A camera on an outdoor robot turns without end about a fixed upright spindle. This piece carries the camera on the spindle's bearings and gives the weather seal a surface to run on. Heights start at the spindle's bearing shoulder.

- Two 20 × 32 × 7 bearings and a spacer are clamped on the spindle between 0 and 40 mm.
- The camera's floor plate is 5 mm thick, with its underside at 35 mm. It has a 42 mm centre hole and three countersunk M4 holes on a 60 mm circle.
- A lip seal for a 75 mm shaft sits in the fixed base from 23 to 31 mm. Below it the base is a well 82 mm across.
- Load: 80 N down, tripled over bumps, and 80 N sideways at 96 mm.
- Rain and dust, 60° a second.
- 100 a year.

Sideways load on a short spindle asks for bearings as far apart as the stack allows. I put one at each end, 33 mm between middles. The upper one then takes 80 N × 92.5/33 = 224 N, which is little for its size.

Both seats are bored 31.98 mm for a light press, and a 29 mm bore between them leaves a shoulder for each outer ring.

The seal sets the flange at 75 mm. It is 13 mm high, so the lip runs well inside its edges, and its lower edge is chamfered to lead the lip on. The same flange has room for three M4 threads under the floor plate. A 41.96 mm spigot above it centres the plate.

Below the flange the body shrinks to 42 mm, to save weight. It is turned from 6061, and a 25 µm anodised layer resists the lip's wear. Both bearing seats are masked from that layer: about half of it grows outward, which would close them to 31.955 mm and raise the press from 0.02 to 0.045 mm, enough to bind such thin bearings.

CAD program (CadQuery, mm):

```python
"""Pan hub. From its lower bearing up; the seal's lip runs on its flange."""

import cadquery as cq

seat_grip = 0.02
box_z = (924, 1053)
pan_bearings = (889, 922)
pan_hub_circle = 60
pan_seal = (75, 90, 8)

top, under, seat, r = pan_bearings[1] + 7 - pan_bearings[0], box_z[0] - pan_bearings[0], 16 - seat_grip / 2, pan_seal[0] / 2

result = (
    cq.Workplane("XZ")
    .polyline([(16.5, 0), (21, 0), (21, under - 13), (r - 1, under - 13), (r, under - 11), (r, under), (20.98, under), (20.98, top - 0.5), (20.5, top), (16.5, top),
               (seat, top - 0.5), (seat, top - 7), (14.5, top - 7), (14.5, 7), (seat, 7), (seat, 0.5)])
    .close()
    .revolve(360, (0, 0), (0, 1))
    .copyWorkplane(cq.Workplane("XY", origin=(0, 0, under)))
    .polarArray(pan_hub_circle / 2, 60, 360, 3)
    .hole(4, 13)
)
```
